A toy robot's right arm turns by hand in the side of the body. Its shoulder cap is split into a front and a rear half, and this is the front one. Sizes are in mm outward from the body's flat side and up or down from the shoulder's axis.

- Body: a split bearing 16.3 across and 4 long lies directly inside the flat. Its outer mouth has a 0.6 chamfer, which clears the root of the peg. Behind it, a rubber ring of 16 bore and 2 cord, squeezed to 1.5, gives the friction.
- Arm: a flat tongue 3.6 thick, centred on the seam and ending 2 up, with a 5.6 hole at 16 out and 4.5 down. The arm's top edge passes 17.5 out and 18.4 down, rising outward by 10 degrees.
- Rear half: joined by one 2.6 × 10 screw through that hole, driven from behind. Its screw tube starts 1.8 behind the seam, with a 4.4 socket.
- An ear begins 44 above the axis.
- A child may pull the fist sideways with 70 N, 95 from the axis.
- Need: 100,000 a year, indoors.

The pull gives 70 N × 95 mm = 6.7 N m at the shoulder, and this decides the peg. Each half carries half of a peg 16 mm outside and 10 mm inside. The whole tube sees 6,700 / 341 = 20 MPa, which ABS can bear for a short time. A solid peg would sink as it cools.

Half a flange, 21 mm across and 2.6 mm thick, sits 1.5 mm behind the bearing. It traps the ring and keeps the arm in.

The cap's wall is 2.5 mm, and 0.7 mm more under the peg. Ribs 6.4 mm above and below the axis, and a cross rib at the screw post, stiffen it there. The edges of the lower rib and the cross rib also hold the arm's tongue flat; the upper rib lies above it.

The 5.3 mm boss passes right through the tongue and ends in a spigot for the rear half, so one screw joins cap and arm. The part is injection moulded and draws from the seam.

The model, in FreeCAD:

```python
"""Cap front right, with the arm hanging. It is drawn as the left one and mirrored at the end.

The origin is the robot's: the body's flat side lies at x = -41, the shoulder's axis at z = 139.5 and the seam at y = 0. -y is the front, z is up.
"""

import math
import FreeCAD as App
import Part
from FreeCAD import Vector

DRAFT, PIN_DRAFT = 1.0, 0.55
LEAN = math.tan(math.radians(2))  # draft of the sculpted skins where they leave the seam
ROOM_PAST = 3  # the room in a shell is drawn this far past its seam
LEAD_IN = 0.3  # chamfer on the socket and the spigot
PILOT = 2.1
BOSS_D = 5.3
SPIGOT_D, SPIGOT_H = 4.2, 1.2
SHOULDER_X, SHOULDER_Z = 41, 139.5
CAP_WALL = 2.5
CAP = [(38.5, 118.8, 38.5, 157.4, 19), (39.9, 118.6, 49, 159.4, 19.2), (41, 118, 61, 156.7, 19.1), (41.8, 117.1, 70.8, 146.8, 18.5), (42.4, 115.9, 75, 133, 17.6), (42.7, 114.5, 74.5, 118, 16.5)]
CAP_EDGE, CAP_TILT, CAP_BAND = (58.5, 121.1), 10, 2.8
LINE_W, LINE_DEEP = 1.1, 0.5  # panel lines
ARM_TONGUE = 3.6  # the cap's boss passes through it, and the cap's ribs hold it flat
CAP_POST, CAP_PAD, CAP_RIBS = (57, 135, 0, ARM_TONGUE / 2, 16.4), 0.7, (SHOULDER_Z - 6.4, SHOULDER_Z + 6.4)  # the wall under the peg is thicker by the pad, and ribbed above and below its bore; a cross rib braces the post
PEG_D, PEG_BORE, PEG_ROOT, PEG_FLANGE_D, PEG_FLANGE_T, PEG_BEARING = 16, 10, 0.6, 21, 2.6, 4
RING_GAP = 1.5


def along(rows, at):
    """The row at a place between the given ones, on curves that never overshoot them."""
    k = max([0] + [i for i, row in enumerate(rows[:-1]) if row[0] <= at])
    h = rows[k + 1][0] - rows[k][0]
    t = (at - rows[k][0]) / h

    def slope(i, c):
        p, q = ((rows[j + 1][c] - rows[j][c]) / (rows[j + 1][0] - rows[j][0]) for j in (max(i - 1, 0), min(i, len(rows) - 2)))
        return 2 * p * q / (p + q) if p * q > 0 else 0

    return [(1 + 2 * t) * (1 - t) ** 2 * rows[k][c] + t * (1 - t) ** 2 * h * slope(k, c) + t * t * (3 - 2 * t) * rows[k + 1][c] + t * t * (t - 1) * h * slope(k + 1, c) for c in range(1, len(rows[0]))]


def oval(turn, full):
    """A point of the unit oval: 2 is a circle, 4 nearly a square."""
    c, s = math.cos(turn), math.sin(turn)
    r = (abs(c) ** full + abs(s) ** full) ** (-1 / full)
    return r * c, r * s


def curve(point, count):
    """A cubic spline through point(0) ... point(1), with the curve's own slopes at its ends."""
    p = [point(k / count) for k in range(count + 1)]
    ways, lead = [(point(1e-4) - p[0]) * (1e4 / count)], [0.0]
    for k in range(1, count):
        lead.append(1 / (4 - lead[-1]))
        ways.append(((p[k + 1] - p[k - 1]) * 3 - ways[-1]) * lead[-1])
    ways.append((p[-1] - point(1 - 1e-4)) * (1e4 / count))
    for k in range(count - 1, 0, -1):
        ways[k] = ways[k] - ways[k + 1] * lead[k]

    poles = [p[0], p[0] + ways[0] * (1 / 3)]
    for k in range(1, count):
        poles.append((p[k] + ways[k] * (1 / 3)) * 2 - (p[k + 1] - ways[k + 1] * (1 / 3)))
    poles += [p[-1] - ways[-1] * (1 / 3), p[-1]]
    spline = Part.BSplineCurve()
    spline.buildFromPolesMultsKnots(poles, [4] + [1] * (count - 1) + [4], [float(k) for k in range(count + 1)], False, 3)
    return spline.toShape()


def grown(points, by):
    """The corners of a polygon, moved outward."""
    flat = [Vector(x, y, 0) for x, y in points]
    turn = math.copysign(1, sum(a.cross(b).z for a, b in zip(flat, flat[1:] + flat[:1])))
    out = []
    for k, p in enumerate(flat):
        a, b = (p - flat[k - 1]).normalize(), (flat[(k + 1) % len(flat)] - p).normalize()
        q = p + (a + b).cross(Vector(0, 0, turn)) * (by / (1 + a.dot(b)))
        out.append((q.x, q.y))
    return out


def oblong(x0, x1, y0, y1):
    return [(x0, y0), (x1, y0), (x1, y1), (x0, y1)]


def deep(points, y0, y1, draft=DRAFT):
    """An outline in x and z, extruded from y0 to y1 and narrowing on its way."""
    start = [Vector(x, y0, z) for x, z in points]
    end = [Vector(x, y1, z) for x, z in grown(points, -abs(y1 - y0) * math.tan(math.radians(draft)))]
    loops = [start[::-1], end]
    for k in range(len(points)):
        n = (k + 1) % len(points)
        loops.append([start[k], start[n], end[n], end[k]])
    faces = [Part.Face(Part.makePolygon(loop + loop[:1])) for loop in loops]
    return Part.makeSolid(Part.makeShell(faces))


def rib(x0, x1, z0, z1, tip, root, draft=0.6):
    """A rib of that size at its tip, which thickens along y toward its root."""
    more = abs(root - tip) * math.tan(math.radians(draft))
    return deep(oblong(x0 - more, x1 + more, z0 - more, z1 + more), root, tip, draft)


def rod(start, end, d, draft=0.0):
    """A round of diameter d at its start, widening by the draft."""
    start = Vector(*start)
    way = Vector(*end) - start
    if draft:
        return Part.makeCone(d / 2, d / 2 + way.Length * math.tan(math.radians(draft)), way.Length, start, way)
    return Part.makeCylinder(d / 2, way.Length, start, way)


def spigot(tip, way, length):
    """A spigot that runs back from its chamfered tip."""
    r = SPIGOT_D / 2
    nose = Part.makeCone(r - LEAD_IN, r, LEAD_IN, tip, way)
    shank = Part.makeCone(r, r + length * math.tan(math.radians(DRAFT)), length - LEAD_IN, tip + way * LEAD_IN, way)
    return nose.fuse(shank)


def pilot(mouth, end, d):
    """A cored hole that has the diameter d where its screw grips, 4 inside the mouth."""
    return rod(mouth, end, d + 8 * math.tan(math.radians(PIN_DRAFT)), -PIN_DRAFT)


def limb_section(row, proud, past):
    """Half an oval on the line between two points of the seam."""
    x0, z0, x1, z1, depth = row
    a, b = Vector(x0, 0, z0), Vector(x1, 0, z1)
    way, half = (b - a).normalize(), (b - a).Length / 2 + proud

    def point(t):
        u, v = oval(t * math.pi, 2.1)
        y = (depth + proud + past) * v - past
        return (a + b) * 0.5 + way * ((half - LEAN * y) * u) + Vector(0, -y, 0)

    return Part.Wire([curve(point, 14), Part.makeLine(point(1), point(0))])


def limb_band(rows, proud=0.0, past=1.0):
    table = [(k, *row) for k, row in enumerate(rows)]
    count = 3 * len(rows) - 2
    return [limb_section(along(table, k * (len(rows) - 1) / (count - 1)), proud, past) for k in range(count)]


def cap_form(proud, past=1.0):
    return Part.makeLoft(limb_band(CAP, proud, past), True, False, False, 8)


def cap_corners(by=0.0):
    """The shoulder cap lies outside the body's side and above its slanted lower edge."""
    x, slope = SHOULDER_X + 0.1, math.tan(math.radians(CAP_TILT))
    return grown([(x, CAP_EDGE[1] + (x - CAP_EDGE[0]) * slope), (90, CAP_EDGE[1] + (90 - CAP_EDGE[0]) * slope), (90, 175), (x, 175)], by)


def cap_room(wall):
    return cap_form(-wall, ROOM_PAST).common(deep(oblong(SHOULDER_X + 0.1 + wall + CAP_PAD, 95, 100, 180), 4, -30, 0.6))


def shoulder_peg():
    """The peg and its flange, turned about the shoulder's axis."""
    flange = SHOULDER_X - PEG_BEARING - RING_GAP
    profile = [(PEG_D / 2, SHOULDER_X + 0.2 - PEG_ROOT), (PEG_D / 2 + PEG_ROOT + 0.3, SHOULDER_X + 0.5), (PEG_D / 2 + PEG_ROOT + 0.3, SHOULDER_X + 1), (0, SHOULDER_X + 1),
               (0, flange - PEG_FLANGE_T), (PEG_FLANGE_D / 2 - 0.5, flange - PEG_FLANGE_T + 0.1), (PEG_FLANGE_D / 2, flange - PEG_FLANGE_T + 0.6), (PEG_FLANGE_D / 2, flange - 0.05)]
    points = [Vector(x, r, SHOULDER_Z) for r, x in profile]

    # rounded corner between the flange and the peg
    corner, radius = Vector(flange, PEG_D / 2, SHOULDER_Z), 0.4
    u, v = (points[-1] - corner).normalize(), (points[0] - corner).normalize()
    half = u.getAngle(v) / 2
    start, end = corner + u * (radius / math.tan(half)), corner + v * (radius / math.tan(half))
    middle = corner + (u + v).normalize() * (radius / math.sin(half) - radius)

    edges = Part.makePolygon([end] + points + [start]).Edges
    edges.append(Part.Arc(start, middle, end).toShape())
    return Part.Face(Part.Wire(edges)).revolve(Vector(0, 0, SHOULDER_Z), Vector(1, 0, 0), 360)


def cap_half():
    x, z, gap, y, depth = CAP_POST
    tip = -(ARM_TONGUE / 2 + 0.05)
    ribs = [rib(SHOULDER_X, 80, at - 0.6, at + 0.6, tip, -22) for at in CAP_RIBS]
    ribs.append(rib(x - 0.7, x + 0.7, CAP_EDGE[1] + 6, 165, tip, -22))

    cap = cap_form(0).common(deep(cap_corners(), 0.5, -30, 0.6))
    line = deep(cap_corners(-CAP_BAND), -30, 2, 0.6)
    line = line.cut(deep(cap_corners(-CAP_BAND - LINE_W), 3, -31, 0.6)).cut(cap_form(-LINE_DEEP, ROOM_PAST))
    cap = cap.cut(line)
    plate = cap_form(0.9, 1.5).common(deep([(50, 150), (66, 143), (80, 151), (80, 170), (49, 170)], 0.7, -7.5, 3))
    cap = cap.fuse(plate).fuse(shoulder_peg())
    cap = cap.common(Part.makeBox(100, 60, 100, Vector(0, -60, 90)))

    room = cap_room(CAP_WALL)
    for wall in ribs:
        room = room.cut(wall)
    cap = cap.cut(room)
    cap = cap.cut(rod((30, 0, SHOULDER_Z), (46, 0, SHOULDER_Z), PEG_BORE))

    # the boss ends inside the wall
    cap = cap.fuse(rod((x, y - gap / 2, z), (x, -depth - 0.8, z), BOSS_D, 0.6))
    cap = cap.fuse(spigot(Vector(x, y + gap / 2 + SPIGOT_H, z), Vector(0, -1, 0), gap + SPIGOT_H + 0.5))
    # the boss is cored down to the wall
    cap = cap.cut(pilot((x, y + gap / 2 + SPIGOT_H + 0.1, z), (x, -depth, z), PILOT))
    return cap.removeSplitter()


part = cap_half()
result = part.mirror(Vector(0, 0, 0), Vector(1, 0, 0))
Part.show(result)
```
